- This flange closes a plasma chamber from below and comes down with the wafer stage at each loading. Hydrogen and vacuum to 5e-7 mbar above, air below.
- Datum: the chamber's sealing face, z = 0, on the axis.
- Chamber: bore Ø155; two M8 threads on Ø189 at 25° and 205°. Hand screws there pull 2.5 kN in all and must stay captive when undone. The O-ring, 164.7 x 3.53, must stay on the flange.
- On top, at z = 6: three posts with M5 studs 8 long, on Ø118. A Ø1.5 bore through each stud vents the hole under it.
- Underside, at z = -20: a bellows end with pilot Ø41.9 x 3, O-ring 47.2 x 3.53 and four M5 screws on Ø72; two Ø16 guide rods at x = ±60 with M8 studs 11 long, which centre in sockets 4 deep.
- It passes a Ø212 hole in the deck.
- The stage's stem, Ø36, passes through the flange on the axis and slides 10 mm up and down.
- Yearly need: 12.

The flange seals against vacuum and is opened for every wafer, so I turn it from 316L, which cleans well for vacuum and has durable threads.

It is Ø204 and 20 thick. A spigot of Ø154.7, 6 high, enters the Ø155 bore with 0.15 mm a side and centres the stage as it closes.

The main O-ring lies in a dovetail groove 2.8 deep. Its lips have a radius of 0.25 mm, since sharp ones can nick the ring as it is pressed in and each time the flange opens. The mouth is 3.1 mm at its narrowest, less than the 3.53 cord, so the ring stays in when the flange drops. The squeeze is (3.53 − 2.8) / 3.53 = 21 %. A 6.2 mm hole lets the groove's cutter in. The hole's rim has a chamfer of 0.5 mm, and the edges where it cuts through the lips are rounded by hand, also to 0.25 mm.

All threads for posts, rods and bellows are blind, so none is a leak path. The deepest, for the rods, still leaves 7 mm under the vacuum face.

Each hand screw passes a Ø9 hole whose lowest 5 mm is threaded M8. Once its own thread has passed through, its thinner neck runs free there, and the thread above keeps it from falling out.

The model, in build123d:

```python
"""Bottom flange."""

import math
from build123d import *

RIGHT = (1, 0, 0)
DOWN = (0, 0, -1)
UP = (0, 0, 1)
CUT = Mode.SUBTRACT


def place(point, out=UP, across=None):
    """A frame with z along out; on an upright face x runs to the right and y up."""
    out = Vector(out).normalized()
    if across is None:
        across = RIGHT if abs(out.Z) > 0.999 else Vector(UP).cross(out)
    return Location(Plane(point, across, out))


def grid(xs, ys, z=0):
    return [(x, y, z) for x in xs for y in ys]


def polar(r, angle, z=0):
    return (r * math.cos(math.radians(angle)), r * math.sin(math.radians(angle)), z)


def circle(d, count, z=0, start=0):
    return [polar(d / 2, start + 360 * k / count, z) for k in range(count)]


def level(points, z):
    return [(p[0], p[1], z) for p in points]


CLEAR = {3: 3.4, 4: 4.5, 5: 5.5, 6: 6.6, 8: 9}
CORD, GLAND_DEPTH, GLAND_WIDTH = 3.53, 2.8, 4.8
LEAD_IN = 0.5
RELIEVED_D = 155
BOTTOM_FLANGE_D, BOTTOM_FLANGE_T, BOTTOM_SEAL, SPIGOT_H = 204, 20, 164.7, 6
DOVETAIL_R, DOVETAIL_W, DOVETAIL_LIP = (BOTTOM_SEAL + CORD) / 2, 6, 0.25  # a groove of 60 degrees keeps the O-ring when the flange opens; its round lips don't nick it
LOCKS = circle(189, 2, 0, 25)
LOCK_KEEPER = 5
SHORT_POSTS = circle(118, 3, 0, 90)
NECK_D = 42
NECK_SEAL = 47.2
NECK_SCREWS = circle(72, 4, 0, 45)
STAGE_RODS = grid((-60, 60), [0])
STAGE_ROD_D = 16
ROD_PILOT = 4
STAGE_ROD_STUD = 11
POST_STUD = 8


def rods(d, starts, way, length, mode=Mode.ADD):
    with Locations(*[place(start, way) for start in starts]):
        Cylinder(d / 2, length, align=(Align.CENTER, Align.CENTER, Align.MIN), mode=mode)


def drill(d, starts, way, depth):
    rods(d, starts, way, depth, CUT)


def seats(d, starts, way, depth):
    """Bores that fit, each with a lead-in."""
    for start in starts:
        turned([(0, 0), (d / 2 + LEAD_IN, 0), (d / 2, LEAD_IN), (d / 2, depth), (0, depth)], place(start, way), CUT)


def turned(outline, at=Location(), mode=Mode.ADD, arc=360):
    """An outline of (r, z), revolved about the z axis of at."""
    with BuildSketch(Plane(at * Plane.XZ.location)) as half:
        Polygon(*outline, align=None)
    revolve(half.sketch.faces(), Axis(at.position, Plane(at).z_dir), arc, mode=mode)


def ring(outer, inner, zs, mode=Mode.ADD, at=Location(), arc=360):
    turned([(inner / 2, zs[0]), (outer / 2, zs[0]), (outer / 2, zs[1]), (inner / 2, zs[1])], at, mode, arc)


def gland(bore, at):
    """The face groove of an O-ring that has the vacuum inside."""
    ring(bore + 2 * GLAND_WIDTH, bore, (-GLAND_DEPTH, 0), CUT, at)


r, spigot, bore = BOTTOM_FLANGE_D / 2, RELIEVED_D / 2 - 0.15, NECK_D / 2
with BuildPart() as piece:
    turned([(bore, -BOTTOM_FLANGE_T), (r - 1, -BOTTOM_FLANGE_T), (r, 1 - BOTTOM_FLANGE_T), (r, 0), (spigot, 0), (spigot, SPIGOT_H - 1), (spigot - 1, SPIGOT_H), (bore, SPIGOT_H)])
    gland(NECK_SEAL, place((0, 0, -BOTTOM_FLANGE_T), DOWN))
    drill(5, level(NECK_SCREWS, -BOTTOM_FLANGE_T), UP, 14)
    with BuildSketch(Plane.XZ), Locations((DOVETAIL_R, -GLAND_DEPTH / 2)):
        Trapezoid(DOVETAIL_W, GLAND_DEPTH, 60)
    revolve(axis=Axis.Z, mode=CUT)
    fillet([edge for edge in piece.edges().filter_by(GeomType.CIRCLE) if abs(edge.radius - DOVETAIL_R) < CORD / 2], DOVETAIL_LIP)  # the two lips over the cord
    seats(DOVETAIL_W + 0.2, [(DOVETAIL_R, 0, 0)], DOWN, GLAND_DEPTH)  # where its cutter enters; its edges in the lips are rounded by hand
    seats(STAGE_ROD_D, level(STAGE_RODS, -BOTTOM_FLANGE_T), UP, ROD_PILOT)
    drill(8, level(STAGE_RODS, -BOTTOM_FLANGE_T), UP, ROD_PILOT + STAGE_ROD_STUD + 4)
    drill(5, level(SHORT_POSTS, SPIGOT_H), DOWN, POST_STUD + 3)
    drill(8, LOCKS, DOWN, BOTTOM_FLANGE_T)
    drill(CLEAR[8], LOCKS, DOWN, BOTTOM_FLANGE_T - LOCK_KEEPER)

result = piece.part
```
